Between the lower end of a robot's arm and its rotary actuator sits the block you are to design. The arm is a tube, 50 mm square; its end face is the datum.

The actuator, 63 mm square, hangs below the block. It has four M5 threads on a 32 mm square and a round spigot, 14 mm across and 3 mm high. On two opposite sides of the tube, flat straps run down over your block. Each has two 5.5 mm holes, 6 mm either side of the middle and 8 mm below the datum. The straps end 15.5 mm below it.

The worst load comes when the gripper sticks to a moulding: 226 N sideways, 452 mm below the datum. The block has to enter a mould opening with the arm, so it shouldn't stand out beyond the tube. 30 a year.

The block continues the tube: 50 x 50 mm, and 16 mm high, so the straps cover its sides almost fully.

The actuator must be screwed on first, from above, because the tube then closes the way in. Its four M5 screws stand in counterbores 6 mm deep. The heads lie below the top face, and the block seats flat on the tube's end. Under each head 10 mm of metal remains. The sticking gripper tips the actuator with 226 N x 0.436 m = 99 N m, which puts about 1.1 kN on each of the two farther screws.

A 14 mm bore through the middle centres the spigot. Two M5 threads in each strap side, at mid-height and 13 mm deep, hold the straps. They pass between the actuator's screws.

6061 is light at the end of a fast arm and strong enough for these threads. The block is milled from plate, its sides are tapped in a jig, and it is anodised.

The model, in OpenSCAD:

```openscad
// Wrist block.

$fn = 96;

PITCH = 0.8;  // M5, ISO 261, coarse
TAP_DRILL = 4.2;
CLEAR = 5.5;  // M5, ISO 273, medium
COUNTERBORE = 9.5;

INNER_SIDE = 50;
WRIST_BLOCK_H = 16;
STRAP_BLOCK_SCREWS = [for (x = [-6, 6]) [x, -8]];
TABLE_HOLES = [for (x = [-16, 16], y = [-16, 16]) [x, y]];
TABLE_PILOT = 14;

eps = 0.01;

// Each hole starts at z = 0 and runs down along -z.

module block(side, h, radius) {
    linear_extrude(h)
        offset(r = radius)
            square(side - 2 * radius, center = true);
}

// A fitting bore with a lead-in of 0.5.
module seat(d, depth) {
    translate([0, 0, -depth - eps])
        cylinder(d = d, h = depth + 2 * eps);
    translate([0, 0, -0.5])
        cylinder(r1 = d / 2, r2 = d / 2 + 0.5 + eps, h = 0.5 + eps);
}

module counterbore(sunk, depth) {
    translate([0, 0, -sunk])
        cylinder(d = COUNTERBORE, h = sunk + eps);
    translate([0, 0, -depth - eps])
        cylinder(d = CLEAR, h = depth + 2 * eps);
}

module tap_blind(screw, depth) {
    drilled = depth + 3 * PITCH;
    rotate_extrude()
        polygon([
            [0, eps],
            [screw / 2, eps],
            [screw / 2, -depth],
            [TAP_DRILL / 2, -depth],
            [TAP_DRILL / 2, -drilled],
            [0, -drilled - 0.3 * TAP_DRILL]
        ]);
}

difference() {
    translate([0, 0, -WRIST_BLOCK_H])
        block(INNER_SIDE, WRIST_BLOCK_H, 2);

    for (spot = TABLE_HOLES)
        translate(spot)
            counterbore(6, WRIST_BLOCK_H);

    translate([0, 0, -WRIST_BLOCK_H])
        rotate([180, 0, 0])
            seat(TABLE_PILOT, WRIST_BLOCK_H);

    for (side = [-1, 1], spot = STRAP_BLOCK_SCREWS)
        translate([spot[0], side * INNER_SIDE / 2, spot[1]])
            rotate([-side * 90, 0, 0])
                tap_blind(5, 13);
}
```
